Closes a toy tiger's left ear from behind and spreads the light of its lamp; 200,000 a year.
- Positions are (outward, up) from the helmet's centre, on the ear's joint plane 14 mm behind it.
- The front half carries a 4.6 mm boss at (36.3, 38), standing 3 mm behind the plane and drilled for a 2.3 × 6 tapping screw with a 4.4 mm head. It also has three pins, 1.4 mm across and 1.5 long, at (39, 49), (24.5, 42) and (41, 24).
- The helmet under the ear is an ellipsoid: 45.3 mm radius from the side, 41.5 mm half width.
- A 3 mm lamp ends flush with the helmet, 4.8 mm behind the joint plane at height 27, and shines outward.
- The front half alone is fixed to the helmet.
- The front half's rim, which this half meets, curves out of the helmet through (11, 31), (14.5, 37.5), (19.5, 42.6), (25.5, 47.4) and (32.3, 51.3) to the tip at (40.7, 52.5), and back through (45.3, 45.3), (47.2, 37), (45.7, 28), (42, 18.5) and (34.5, 9.3).
- Handled and dropped by children.

The lamp fires into this half, so it has to be clear and hollow where the beam enters. Injection-moulded PC gives a clear shell that survives drops; its wall is 1.3 mm.

The shell is up to 7.8 mm deep. That leaves about 6.5 mm inside, enough for a 3 mm lamp centred 4.8 mm behind the joint. The root is left open toward the lamp and trimmed to the helmet's curve with 0.1 mm to spare, so the two do not foul.

One screw holds the halves. A 7.4 mm tube hides its head in a 5 mm well and leaves a 1.5 mm seat under it. Below the seat a 4.8 mm nest takes the front half's boss. Three small posts have 1.5 mm holes, 1.8 mm deep, so the pins never bottom before the rims meet.

The part in FreeCAD (millimetres):

```python
"""Ear back left. The origin lies on the joint plane, 14 mm behind the helmet's centre; z is up and -y is behind.
It is drawn as the right ear, with x outward, and mirrored at the end, so that outward is -x."""

import math
import FreeCAD as App
import Part
from FreeCAD import Vector


def sin(degrees):
    return math.sin(math.radians(degrees))


def cos(degrees):
    return math.cos(math.radians(degrees))


def tan(degrees):
    return math.tan(math.radians(degrees))


THIN_WALL = 1.3
DRAFT = 0.7
SKIN_DRAFT = 1.5
CLEAR_D = 2.6
HEAD_ROOM_D = 5.0
BOSS_D, TUBE_D, SPIGOT, SEAT = 4.6, 7.4, 1.2, 1.5  # a boss nests in the tube opposite
HELMET_R = 45.3
HELMET_HALF = 41.5
HELMET_POLE = 25
EAR_X = 14
EAR_TIP = 4.6
EAR_BACK = 7.8
EAR_SCREW = (36.3, 38)
EAR = [(32.3, 51.3, 45.3, 45.3, 0.6, 2.3, 2.3, 0.5), (25.5, 47.4, 47.2, 37, 0.87, 2.3, 2.3, 0.5), (19.5, 42.6, 45.7, 28, 1, 2.3, 2.3, 0.5), (14.5, 37.5, 42, 18.5, 1, 2.3, 2.3, 0.5), (11, 31, 34.5, 9.3, 0.95, 2.3, 2.3, 0.5)]
EAR_JOINT = 3
EAR_PINS = [(39, 49), (24.5, 42), (41, 24)]


def peg(at, d, near, far, draft=DRAFT):
    """A round post or hole at (x, z) from depth near, where it is d across, to depth far; it narrows by the draft."""
    base, way, length = Vector(at[0], -near, at[1]), Vector(0, near - far, 0), abs(far - near)
    if draft:
        return Part.makeCone(d / 2, d / 2 - length * tan(draft), length, base, way)
    return Part.makeCylinder(d / 2, length, base, way)


def spline(points, start, end):
    """A cubic curve through the points, one unit of parameter apart, with the given derivatives at its ends."""
    last = len(points) - 1
    sums = [points[0] * 3 + start, *(p * 6 for p in points[1:-1]), points[-1] * 3 - end]
    pivots = [2.0] + [4.0] * (last - 1) + [2.0]
    for i in range(1, last + 1):
        sums[i] = sums[i] - sums[i - 1] * (1 / pivots[i - 1])
        pivots[i] -= 1 / pivots[i - 1]
    sums[last] = sums[last] * (1 / pivots[last])
    for i in range(last - 1, -1, -1):
        sums[i] = (sums[i] - sums[i + 1]) * (1 / pivots[i])
    poles = [points[0], points[0] + start * (1 / 3), *sums[1:-1], points[-1] - end * (1 / 3), points[-1]]
    curve = Part.BSplineCurve()
    curve.buildFromPolesMultsKnots(poles, [4] + [1] * (last - 1) + [4], [float(k) for k in range(last + 1)], False, 3)
    return curve.toShape()


def arch(row, below):
    """One section of a pillow: a superellipse over the line from (x0, z0) to (x1, z1)."""
    x0, z0, x1, z1, high, full0, full1, crest = row
    a, b, up = Vector(x0, below, z0), Vector(x1, below, z1), Vector(0, -high - below, 0)
    top, lean = a + (b - a) * crest, (b - a).normalize() * (up.Length * tan(SKIN_DRAFT))
    fine = []
    for k in range(401):
        end, inward, full = (a, lean, full0) if k <= 200 else (b, lean * -1, full1)
        rise, run = (abs(f(k * 0.45)) ** (2 / full) for f in (sin, cos))
        fine.append(top + (end + inward * rise - top) * run + up * rise)
    fine[0], fine[-1] = a, b
    run = [0]
    for p, q in zip(fine, fine[1:]):
        run.append(run[-1] + (q - p).Length)
    points, i = [a], 0
    for k in range(1, 14):
        s = run[-1] * k / 14
        while run[i + 1] <= s:
            i += 1
        points.append(fine[i] + (fine[i + 1] - fine[i]) * ((s - run[i]) / (run[i + 1] - run[i])))
    points.append(b)
    start, end = ((lean + up * way).normalize() * (run[-1] / 14) for way in (1, -1))
    return Part.Wire([spline(points, start, end), Part.LineSegment(b, a).toShape()])


def even(rows, count):
    """Rows at even steps, on curves that pass through the given ones and never overshoot them."""
    steps = [math.hypot((math.dist(a[:2], b[:2]) + math.dist(a[2:4], b[2:4])) / 2, (b[4] - a[4]) / 2) for a, b in zip(rows, rows[1:])]
    rates = [[(v - u) / h for u, v in zip(a, b)] for a, b, h in zip(rows, rows[1:], steps)]
    slopes = [rates[0], *([2 * p * q / (p + q) if p * q > 0 else 0 for p, q in zip(a, b)] for a, b in zip(rates, rates[1:])), rates[-1]]
    out = []
    for i in range(count):
        s, k = i * sum(steps) / (count - 1), 0
        while k < len(steps) - 1 and s > steps[k]:
            s, k = s - steps[k], k + 1
        t, h = s / steps[k], steps[k]
        out.append([(1 + 2 * t) * (1 - t) ** 2 * a + t * (1 - t) ** 2 * h * p + t * t * (3 - 2 * t) * b + t * t * (t - 1) * h * q for a, b, p, q in zip(rows[k], rows[k + 1], slopes[k], slopes[k + 1])])
    return out


def pillow(rows, dome, grow=0.0, count=26, reach=90):
    """Half a sculpted body, rising toward -y from the side plane. Each row is a section: its two ends (x, z, x, z), its height,
    the fullness of each flank and the place of its crest. A dome of that depth closes it before the first row, turning through reach; grow moves the skin outward."""
    grown = []
    for k, row in enumerate(rows):
        before, after = rows[max(k - 1, 0)], rows[min(k + 1, len(rows) - 1)]
        ends = []
        for i in (0, 2):
            way = sum((Vector(q[i] - p[i], q[i + 1] - p[i + 1], 0).normalize() for p, q in ((before, row), (row, after)) if p is not q), Vector()).normalize()
            out = Vector(row[i] - row[2 - i], row[i + 1] - row[3 - i], 0).normalize()
            normal = Vector(-way.y, way.x, 0) * math.copysign(1, way.x * out.y - way.y * out.x)
            step = out * (grow / out.dot(normal)) if k in (0, len(rows) - 1) else normal * grow
            ends += [row[i] + step.x, row[i + 1] + step.y]
        grown.append((*ends, row[4] + grow, *row[5:]))
    x0, z0, x1, z1, high, full0, full1, crest = grown[0]
    a, b = Vector(x0, z0, 0), Vector(x1, z1, 0)
    middle, out = a + (b - a) * crest, Vector(z0 - z1, x1 - x0, 0).normalize()
    out = out * math.copysign(dome + grow, out.dot(Vector(x0 - grown[1][0], z0 - grown[1][1], 0)))
    full, cap = min(full0, full1), []
    for turn in (reach * max(k, 0.35) / 10 for k in range(10)):
        wide, ahead = sin(turn) / sin(reach), (cos(turn) - cos(reach)) / (1 - cos(reach))
        p, q = (middle + (e - middle) * wide + out * ahead for e in (a, b))
        cap.append((p.x, p.y, q.x, q.y, high * ((1 - cos(turn) ** full) / (1 - cos(reach) ** full)) ** (1 / full), *(2 + (f - 2) * wide**2 for f in (full0, full1)), crest))
    return Part.makeLoft([arch(row, 0.4) for row in even(cap + grown, count)], True, False, False, 8)


def spheroid(radius, half, turn=HELMET_POLE):
    """A ball flattened along y; its poles lie clear of the ear."""
    pole, seam = Vector(cos(turn), sin(turn), 0), Vector(-sin(turn), cos(turn), 0)
    ball = Part.makeSphere(radius)
    ball.Placement = App.Placement(Vector(0, 0, 0), App.Rotation(seam, Vector(0, 0, 1), pole, "ZXY"))
    squash = App.Matrix()
    squash.A22 = half / radius
    return ball.transformGeometry(squash)


def near_side():
    return Part.makeBox(300, 100, 300, Vector(-150, -100, -150))


def screw_tube(at, joint=SPIGOT):
    """The tube that a screw's head sinks into, the well for the head, and the bore with the boss's nest."""
    well = peg(at, HEAD_ROOM_D, joint + SEAT, 50, -DRAFT)
    bore = peg(at, CLEAR_D, joint - 2, joint + 2, 0).fuse(peg(at, BOSS_D + 0.2, joint - 2, joint, 0))
    return peg(at, TUBE_D, joint - SPIGOT, 50, -DRAFT), well, bore


EAR_PLACE = App.Placement(Vector(EAR_X, 0, 0), App.Rotation(Vector(0, 0, 1), 90))


def ear_form(height, grow=0.0):
    return pillow([(*row[:4], row[4] * height, *row[5:]) for row in EAR], EAR_TIP, grow, 22, 55)


def helmet_under_ear():
    return spheroid(HELMET_R + 0.1, HELMET_HALF + 0.1).transformed(EAR_PLACE.inverse().toMatrix())


def make_ear_back_right():
    tube, well, bore = screw_tube(EAR_SCREW, EAR_JOINT)
    pins = [peg(at, 3.4, 0, 12, -DRAFT) for at in EAR_PINS]
    half = ear_form(EAR_BACK).common(near_side())
    half = half.cut(ear_form(EAR_BACK, -THIN_WALL).cut([tube, *pins]))
    half = half.cut([well, bore, *(peg(at, 1.5, -1, 1.8, 0) for at in EAR_PINS)])
    half = half.cut(helmet_under_ear())
    return half.removeSplitter()


shape = make_ear_back_right()

result = shape.mirror(Vector(0, 0, 0), Vector(1, 0, 0))
Part.show(result)
```
